A flat slider blocks one or other of two breaker handles. It needs a front cover that keeps it in its track and limits its travel.

Datum: mid-travel of the slider's knob, x right. The slider is 25 high and runs between two 3 mm strips with 0.2 of play above and below. It must move 11.5 each way. The knob's neck is 6 mm in diameter and passes through your piece; a sprung shim 12 mm across rubs on the front of it. Four M5 studs stand at x ±11.5, z ±21.5.

The slider reaches 76.5 to the left of its knob but only 41.5 to the right, so support its long arm. Handles begin 70 to the left and 35 to the right; leave 15 beside each for fingers. Users may slam the knob against its stop with 50 N. The slider is to be earthed through this piece. 400 a year.

Nothing here needs depth, so the cover is a flat 2 mm DC01 plate, laser cut and powder coated. The paint is masked on the shim's track and under the nuts, which gives the slider its earth path.

The slot does the stopping. Its length is the 23 mm travel plus the 6 mm neck, 29 mm. Its height is 7, so the neck has 0.5 above and below, more than the slider's own 0.2. The strips guide the slider and the neck touches only at the ends. A 50 N slam there is about 4 MPa on the neck's projected area of 6 x 2 mm.

The plate is 60 x 55 and set off centre: it reaches 40.5 to the left, over the slider's long arm, and 19.5 to the right. That leaves 29.5 and 15.5 mm to the handles. Four 5.5 mm holes take the studs. The corners are rounded, 5 mm on the left and 3 on the right, since hands work beside them.

The model, in CadQuery:

```python
"""Interlock cover. Reaches left over the slider's longer arm; the ends of its slot stop the knob.

Drawn lying on its back: y here is the brief's z, up the board, and z points toward the user. The origin is the knob's
mid-travel, on the cover's back.
"""

import cadquery as cq

PLATE = 2
HAND_R = 3  # corners of sheet that hands or cables meet
CLEAR = {4: 4.5, 5: 5.5, 6: 6.6, 8: 9, 10: 11}  # clearance holes by thread
BRIDGE_WIDTH = 39
SLIDER_TRAVEL = 23
COVER_WIDTH, COVER_HEIGHT, COVER_SLOT, CORNER_R = 60, 55, 7, 5
COVER_X, COVER_STUDS = (BRIDGE_WIDTH - COVER_WIDTH) / 2, (23, 43)
KNOB_NECK = 6

slot = (
    cq.Workplane("XY")
    .box(SLIDER_TRAVEL + KNOB_NECK, COVER_SLOT, PLATE, centered=(True, True, False))
    .edges("|Z")
    .fillet(KNOB_NECK / 2)
)

cover = (
    cq.Workplane("XY")
    .center(COVER_X, 0)
    .box(COVER_WIDTH, COVER_HEIGHT, PLATE, centered=(True, True, False))
    .edges("|Z and <X")
    .fillet(CORNER_R)
    .edges("|Z and >X")
    .fillet(HAND_R)
    .cut(slot)
    .faces(">Z")
    .workplane(origin=(0, 0, 0))
    .rarray(*COVER_STUDS, 2, 2)
    .hole(CLEAR[5])
)

result = cover
```
